Push-in clamp for one wire of 0.2 to 1.5 mm² in a relay terminal. It presses the wire up against a copper bar shaped like an upside-down L. Datum: the inner corner, where the arm's underside meets the leg's front face.
- The leg has a hole 0.9 mm wide and 0.8 mm high, centred 6.1 mm down.
- The wire comes from the front, its axis 1.05 mm down and 0.8 mm left of that hole.
- A 2 x 0.4 mm blade enters 6.75 mm down, through an opening 7.6 mm forward, and must free the wire.
- Room: 6.3 mm forward at the top; from 3.2 mm down the front wall slopes out, to 10.4 mm forward at 14.7 mm down. The floor is 17.4 mm down. An identical clamp sits 2.3 mm to the side.
- Hold 10 N on 0.2 mm² and 40 N on 1.5 mm².
- Survive 50 N on the blade.
- Up to 85 °C, no rust.
- 800,000 a year, four per relay.

A wire pushed in by hand must open the clamp, yet a pull must tighten it. A leg leaning 20° does both: the wire swings it back, and its sheared edge then bites and wedges.

I stamp and form it from 301 stainless spring strip, 0.45 mm thick and 2.2 mm wide, which leaves 0.1 mm to the next clamp. The 15.3 mm leg runs down into a loop, which spreads the bending. Inner radii are 1.8 mm, four thicknesses. The leg is cranked 0.8 mm left to meet the wire, while a 0.8 mm tongue on the foot hooks into the bar.

Opened 1.9 mm, the leg lies on the spring's own knee, so more push on the blade goes into the bar. At that point the strain is an estimated 0.7%, all of the strip's elastic range. That and the edge's bite need testing.

The model, in CadQuery:

```python
"""Left clamp spring. The brief's datum is at y = -7.4, z = 8.65; forward is -y, up is z, and x = 0 is the middle of the bar's hole."""

import math

import cadquery as cq

BAR_T = 0.8
LEG_Y = -6.6
LEAF_T = 0.45
LEAF_W = 2.2
LEAF_R = 1.8
LEAF_L = 15.3
LEAF_TIP = (-12.1, 8.6)
LEAN = 20
ANCHOR_L, ANCHOR_LEAN, TONGUE_W, TONGUE_L, CRANK, CRANK_AT = 7.9, 13, 0.8, 1.5, 0.8, (5.5, 7.5)


def polar(start, distance, angle):
    """The point (y, z) at a distance and angle from another."""
    a = math.radians(angle)
    return start[0] + distance * math.cos(a), start[1] + distance * math.sin(a)


def leaf_centres():
    """The centres (y, z) of a clamp spring's loop and knee."""
    radius = LEAF_R + LEAF_T / 2
    leg_end = polar(LEAF_TIP, LEAF_L, 270 - LEAN)
    loop = polar(leg_end, radius, -LEAN)
    anchor_start = polar(loop, radius, -ANCHOR_LEAN)
    anchor_end = polar(anchor_start, ANCHOR_L, 90 - ANCHOR_LEAN)
    knee = polar(anchor_end, radius, -ANCHOR_LEAN)
    return loop, knee


def leaf_leg(pole):
    """A clamping leg in the flat, from its tip; pole -1 cranks it left toward the wire, 1 right, 0 not at all."""
    middle = [(0, pole * CRANK), (CRANK_AT[0], pole * CRANK), (CRANK_AT[1], 0), (LEAF_L, 0)]
    return [(u, v + way * LEAF_W / 2) for way in (-1, 1) for u, v in middle[::-way]]


def make_clamp_spring(pole):
    """The leg's sheared edge presses the wire up against the bar, and a pull on the wire wedges it tighter.
    Opened 1.9, the leg lies on the knee, which passes the screwdriver's push through the foot to the bar."""
    loop, knee = leaf_centres()
    inner, outer = LEAF_R, LEAF_R + LEAF_T
    foot_y = LEG_Y - BAR_T
    loop_from, loop_to = 180 - LEAN, 360 - ANCHOR_LEAN
    loop_mid = (loop_from + loop_to) / 2
    knee_from, knee_to = 180 - ANCHOR_LEAN, 90
    knee_mid = (knee_from + knee_to) / 2

    # loop, anchor leg, knee and foot
    spring = (
        cq.Workplane("YZ")
        .moveTo(*polar(loop, outer, loop_from))
        .threePointArc(polar(loop, outer, loop_mid), polar(loop, outer, loop_to))
        .lineTo(*polar(knee, inner, knee_from))
        .threePointArc(polar(knee, inner, knee_mid), polar(knee, inner, knee_to))
        .lineTo(foot_y, knee[1] + inner)
        .lineTo(foot_y, knee[1] + outer)
        .lineTo(*polar(knee, outer, knee_to))
        .threePointArc(polar(knee, outer, knee_mid), polar(knee, outer, knee_from))
        .lineTo(*polar(loop, inner, loop_to))
        .threePointArc(polar(loop, inner, loop_mid), polar(loop, inner, loop_from))
        .close()
        .extrude(LEAF_W / 2, both=True)
    )

    # clamping leg
    s, c = math.sin(math.radians(LEAN)), math.cos(math.radians(LEAN))
    leg = (
        cq.Workplane(cq.Plane(origin=(0, *LEAF_TIP), xDir=(0, -s, -c), normal=(0, -c, s)))
        .polyline(leaf_leg(pole))
        .close()
        .extrude(LEAF_T / 2, both=True)
    )

    tongue = cq.Workplane("XY").box(TONGUE_W, TONGUE_L, LEAF_T).translate(
        (0, foot_y + TONGUE_L / 2, knee[1] + LEAF_R + LEAF_T / 2)
    )
    return spring.union(leg).union(tongue)


left = make_clamp_spring(-1)

result = left
```
